A light show quadcopter clamps its four flat arms between two centre plates. This is the top one, and it also carries the circuit boards. Datum: the aircraft's centre, x forward, y left.

- Arms: running out at 45° between the axes. They begin 33 mm from the centre, 10 mm wide, and widen to their full 18 mm at 54 mm.
- Each arm has 2.5 mm dowels standing up at radii of 36.5 and 54 mm.
- M3 bolts from below end at this plate at (±30, ±30). A board 6 mm above covers them, so they must tighten from below alone.
- M3 bolts pass through at (±43, ±43), (±15.25, ±15.25) and (-58, ±16).
- A battery socket 15.6 mm wide, centred on y = 0, crosses the plate's level from x = -68 to -52.
- Four motor sockets, each 13 mm along x and 5.2 mm along y, cross it too, centred on (±8.5, ±33).
- Load: in a hard landing each arm pushes inward on the plate with up to 1,650 N.
- Outdoors, in dew. 5,000 a year.

The plate only needs metal over the arms and under the boards, so it is a cross with 18 mm limbs reaching out to 67.5 mm, 5 mm past the outer bolt holes. I rout it from 1.5 mm aluminium 6061-T6 sheet and anodise it against the dew.

The weakest section is at the inner arm bolt, where a 4.2 mm hole leaves 20.7 mm²: 1,650 / 20.7 = 80 MPa, about a third of the yield strength. Those four holes take press nuts, since nobody can hold a loose nut under the board.

Buckling is the nearer limit, and it sets the thickness. The arms lie under the sheet but don't hold it down, so it can bow upward between the inner bolts of two opposite arms, 85 mm apart. Taken as a strip 18 mm wide with fixed ends, 1 mm sheet buckles at 4π² × 69,000 × 1.5 / 85² = 570 N, well short of 1,650 N. At 1.5 mm the same strip holds 4π² × 69,000 × 5.06 / 85² = 1,900 N. The wider middle and the board above stiffen it, but I can't say by how much. All that stands on the plate sits 0.5 mm higher than it would on 1 mm sheet, so I ask the designer of the posts on the outer bolts, which carry the shell, to shorten them by 0.5 mm, from 28.5 to 28 mm.

Dowel holes are 2.6 mm, so that eight dowels enter together. Bolts pass through 3.2 mm holes.

At the rear the plate forks around the battery socket. The slot is 19.6 mm wide, which leaves 2 mm on each side, and the two prongs, 13.2 mm wide, carry the rear board bolts.

CAD program (build123d, mm):

```python
"""Upper plate. A cross over the arms' roots, forked at the rear for the battery socket."""

import math
from build123d import *

CORNERS = [(1, 1), (-1, 1), (-1, -1), (1, -1)]
M3_CLEAR = 3.2
ROTORS = {"front right": (315, 1, 3), "rear left": (135, 1, 34), "front left": (45, -1, -52), "rear right": (225, -1, -19)}
BEARINGS = [bearing for bearing, _, _ in ROTORS.values()]
ARM_W = 18
PIN_RADII = (36.5, 54)
PIN_IN_UPPER = 2.6
POST_XY = 43
ARM_BOLT_XY = 30
POSTS, ARM_BOLTS = ([(xy * a, xy * b) for a, b in CORNERS] for xy in (POST_XY, ARM_BOLT_XY))
UPPER_T = 1.5  # 1 mm would buckle between opposite arms in a hard landing
UPPER_R, UPPER_HALF, UPPER_TAIL = 67.5, 23, -63
CLINCH_HOLE = 4.2
STACK = [(15.25 * a, 15.25 * b) for a, b in CORNERS]  # 30.5 mm flight controller pattern
TAIL_POSTS = [(-58, 16), (-58, -16)]
XT60_W = 15.6


def turned(x, y, bearing):
    a = math.radians(bearing)
    return x * math.cos(a) - y * math.sin(a), x * math.sin(a) + y * math.cos(a)


def rounded(corners, radius=None):
    """A face through corners (x, y) with one radius, or (x, y, radius)."""
    with BuildSketch(mode=Mode.PRIVATE) as sketch:
        Polygon(*[c[:2] for c in corners], align=None)
        for x, y, *own in corners:
            if r := own[0] if own else radius:
                fillet(sketch.vertices().sort_by_distance((x, y, 0))[0], r)
    return sketch.sketch


def arm_pins():
    return [turned(r, 0, bearing) for bearing in BEARINGS for r in PIN_RADII]


half_arm, fork = ARM_W / 2, XT60_W / 2 + 2
root, on_arm = UPPER_HALF * math.sqrt(2) - half_arm, lambda bearing, radius, side: turned(radius, side * half_arm, bearing)
half = [(*on_arm(45, root, -1), 3), (*on_arm(45, UPPER_R, -1), 6), (*on_arm(45, UPPER_R, 1), 6), (*on_arm(45, root, 1), 3), (*on_arm(135, root, -1), 3), (*on_arm(135, UPPER_R, -1), 6),
        (*on_arm(135, UPPER_R, 1), 6), (*on_arm(135, UPPER_HALF * math.sqrt(2) + half_arm, 1), 2), (UPPER_TAIL, UPPER_HALF, 4), (UPPER_TAIL, fork, 2), (-UPPER_HALF - 6, fork, 5)]
with BuildPart() as plate:
    with BuildSketch():
        add(rounded([*half, *[(x, -y, r) for x, y, r in reversed(half)]]))
        with Locations(*ARM_BOLTS):
            Circle(CLINCH_HOLE / 2, mode=Mode.SUBTRACT)
        with Locations(*arm_pins()):
            Circle(PIN_IN_UPPER / 2, mode=Mode.SUBTRACT)
        with Locations(*POSTS, *STACK, *TAIL_POSTS):
            Circle(M3_CLEAR / 2, mode=Mode.SUBTRACT)
    extrude(amount=UPPER_T)

result = plate.part
```
